Design the piece that keeps a plug-in valve body from being pushed out of a dispenser's housing.

- Datum: axis of the upper of two level spigots; y up, z outward from the housing.
- Valve body: two round waists, 8.4 mm across, at y 0 and y −12. The flange to be held back is 11.4 mm wide, its outer face at z −0.15.
- Housing: two upright rails with inner side faces 14.2 mm apart. Their lips, 11.8 mm apart, have inner faces at z 1.8. They run from y −15.6 to 8.4.
- A cover closes the space at y 12.2 once fitted.
- Load: 2 bar behind two 9.6 mm seals, 29 N outward.
- It goes in from above by hand and comes out for cleaning the valve.
- Steam at 121 °C, splashes; 20,000 a year.

A flat fork suits a part dropped in from above. It is moulded in PP, lying flat in the tool, 1.6 mm thick so that it slides between flange and lips with 0.35 mm to spare.

The plate is 13.9 mm wide, which puts about 1 mm of each edge behind a lip. An open slot 8.6 mm wide passes both waists and leaves legs 2.65 mm wide. The flange presses on the legs right beside the lips, so the 29 N acts almost as pure shear: over two legs some 24 mm long it is about 0.4 MPa.

The slot's round end comes to rest on the upper waist, which sets the depth. The slot has 0.1 mm of play over the waist, so the top, drawn at y 12, comes to stand at y 11.9, just 0.3 mm under the cover, and the clip cannot climb out. Its upper corners are rounded to 3 mm.

CAD program (FreeCAD, mm):

```python
"""Clip. Origin on the upper spigot's axis; z is its thickness."""

import FreeCAD as App
import Part
from FreeCAD import Vector

PLAY = 0.15  # a side, between mouldings
WAIST_D = 8.4
RAIL_STEM = (7.1, 8.8)
CLIP_T = 1.6
CLIP_L = 29
ARM_DECK = 14
ARM_WALL = 1.8

half_w = RAIL_STEM[0] - PLAY
top = ARM_DECK - ARM_WALL - 0.2
plate = Part.makeBox(2 * half_w, CLIP_L, CLIP_T, Vector(-half_w, top - CLIP_L, 0))
corners = [
    e for e in plate.Edges
    if abs(e.CenterOfMass.y - top) < 1e-6 and abs(abs(e.CenterOfMass.x) - half_w) < 1e-6
]
plate = plate.makeFillet(3, corners)

# slot for the waist, open at the bottom of the plate
r = (WAIST_D + 0.2) / 2
arc = Part.Arc(Vector(r, 0, 0), Vector(0, r, 0), Vector(-r, 0, 0)).toShape()
sides = Part.makePolygon([
    Vector(-r, 0, 0),
    Vector(-r, -CLIP_L, 0),
    Vector(r, -CLIP_L, 0),
    Vector(r, 0, 0),
])
slot = Part.Face(Part.Wire([arc] + sides.Edges)).extrude(Vector(0, 0, CLIP_T))

result = plate.cut(slot)
Part.show(result)
```
